Every rod of a small six-legged motion platform ends in one of these joints, 3,600 a year in all. From the ball's centre as datum: the captive brass ball is 6.5 mm across with a 3.8 mm neck on each side, and sits between a 5.5 mm round screw head and the edge of an 8 mm thick plate, whose flat faces are each 4 mm from the centre. The rod must lean up to 32.5° toward the screw head without the joint touching either face, and swing freely about the axis. Two joints sit side by side, 13 mm between centres. The rod comes in at right angles to the ball's axis, with an M3 thread 18 mm long whose end is 14.5 mm from the centre. It pushes and pulls with up to 46 N. Play on the ball should stay under 0.03 mm. The rod's length is set by turning the joint, and must then hold by itself. Room temperature and humidity.

The ball has to be captive yet go in whole, which suits a springy plastic: PA6, moulded, with a socket that needs no second part. The socket is 6.52 mm, and its lips close to 6.2 mm, so the ball stretches them by 5% as it snaps in. The load gives 46 / (6.5 × 2) = 3.5 MPa on the socket.

The eye is 3 mm thick and 10.4 mm across, with rounded rims. Tilted 32.5°, its rim reaches 3.87 mm from the centre, inside the 4 mm faces, and neighbours stay 2.6 mm apart.

Two flats slope from the thin eye to a 6 mm round shank. The M3 hole is tapped 13 mm deep at nominal size, so the nylon springs back and grips the rod over 10.5 mm. That holds the setting without a lock nut. A 5 mm hexagon at the end takes a spanner. One face has a shallow ring where the ejector sleeve pushes.

CAD program (OpenSCAD, mm):

```openscad
// Link.

$fn = 96;
eps = 0.01;

M3 = 3;
LEAD_IN = 0.3;  // at the mouth of the tapped hole
BALL_D = 6.5;
SOCKET_MOUTH = 6.8;
// once the nylon has taken up the room's moisture; the ball stretches the lip by 5% as it snaps in
SOCKET_PLAY = 0.02;
SOCKET_LIP = 1;
EYE_D = 10.4;
EYE_T = 3;
EYE_EDGE = 0.5;
EYE_STEP_D = 8.4;  // in one face, where the ejector sleeve pushes
EYE_STEP = 0.15;
GATE_W = 1.2;  // the stub that stays on the eye's crown
GATE_H = 1.4;
GATE_STUB = 0.3;
SHANK_D = 6;
SHANK_FROM = 7;
SHANK_SLOPE_TO = 11.3;
HEX_FROM = 18.5;
HEX_AF = 5;
HEX_EDGE = 0.25;
LINK_L = 25;
LINK_HOLE = 2.5;
LINK_HOLE_DEPTH = 16;
LINK_THREAD = 13;

// The cone that chamfers the mouth of a hole d across, which runs toward -z.
module lead_in(d, size = LEAD_IN) {
    translate([0, 0, -d / 4 - size])
        cylinder(h = d / 4 + size + eps, r1 = d / 4, r2 = d / 2 + size + eps);
}

// A disc as thick as the eye, with rounded edges.
module eye_disc(r) {
    rotate_extrude()
        intersection() {
            offset(r = EYE_EDGE) offset(delta = -EYE_EDGE)
                square([2 * r, EYE_T], center = true);
            translate([0, -EYE_T / 2]) square([r, EYE_T]);
        }
}

// The eye, with sides that run tangent from its crown to the shank.
module eye() {
    corner = norm([SHANK_FROM, SHANK_D / 2]);
    touch = atan2(SHANK_D / 2, SHANK_FROM) + acos(EYE_D / 2 / corner);
    difference() {
        intersection() {
            hull() {
                eye_disc(EYE_D / 2);
                translate([SHANK_FROM, 0, 0])
                    eye_disc(EYE_D / 2 - SHANK_FROM * cos(touch));
            }
            translate([-EYE_D, -EYE_D, -EYE_T])
                cube([EYE_D + SHANK_FROM + eps, 2 * EYE_D, 2 * EYE_T]);
        }
        translate([0, 0, EYE_T / 2 - EYE_STEP])
            cylinder(h = EYE_STEP + eps, d = EYE_STEP_D);
    }
    translate([-EYE_D / 2 - GATE_STUB, -GATE_W / 2, EYE_T / 2 - EYE_EDGE - GATE_H])
        cube([2 * GATE_STUB, GATE_W, GATE_H]);
}

module shank() {
    difference() {
        translate([SHANK_FROM, 0, 0]) rotate([0, 90, 0])
            cylinder(h = HEX_FROM - SHANK_FROM, d = SHANK_D);
        // two flats slope down to the eye
        rotate([90, 0, 0])
            linear_extrude(2 * SHANK_D, center = true)
                for (hand = [1, -1])
                    polygon([
                        [SHANK_FROM - eps, hand * EYE_T / 2],
                        [SHANK_FROM, hand * EYE_T / 2],
                        [2 * SHANK_SLOPE_TO - SHANK_FROM, hand * (SHANK_D - EYE_T / 2)],
                        [SHANK_FROM - eps, hand * SHANK_D]
                    ]);
    }
    rotate([90, 0, 90]) rotate(30) {
        corner_r = HEX_AF / 2 / cos(30);
        hull() {
            translate([0, 0, HEX_FROM - eps])
                cylinder(h = LINK_L - HEX_EDGE - HEX_FROM + eps, r = corner_r, $fn = 6);
            translate([0, 0, LINK_L - HEX_EDGE])
                cylinder(h = HEX_EDGE, r1 = corner_r, r2 = corner_r - HEX_EDGE / cos(30), $fn = 6);
        }
    }
}

// The link without its socket and its hole.
module link_outside() {
    eye();
    shank();
}

// The room for the ball: a band of a sphere, with a lead-in on each face.
module link_socket() {
    radius = (BALL_D + SOCKET_PLAY) / 2;
    lip_angle = asin(SOCKET_LIP / radius);
    steps = 8;
    rotate_extrude()
        polygon(concat(
            [for (i = [-steps:steps]) radius * [cos(lip_angle * i / steps), sin(lip_angle * i / steps)]],
            [
                [SOCKET_MOUTH / 2, EYE_T / 2],
                [SOCKET_MOUTH / 2, EYE_T / 2 + eps],
                [0, EYE_T / 2 + eps],
                [0, -EYE_T / 2 - eps],
                [SOCKET_MOUTH / 2, -EYE_T / 2 - eps],
                [SOCKET_MOUTH / 2, -EYE_T / 2]
            ]
        ));
}

difference() {
    link_outside();
    link_socket();
    translate([LINK_L, 0, 0]) rotate([90, 0, 90]) {
        translate([0, 0, -LINK_HOLE_DEPTH])
            cylinder(h = LINK_HOLE_DEPTH + eps, d = LINK_HOLE);
        translate([0, 0, -LINK_THREAD])
            cylinder(h = LINK_THREAD + eps, d = M3);
        lead_in(M3);
    }
}
```
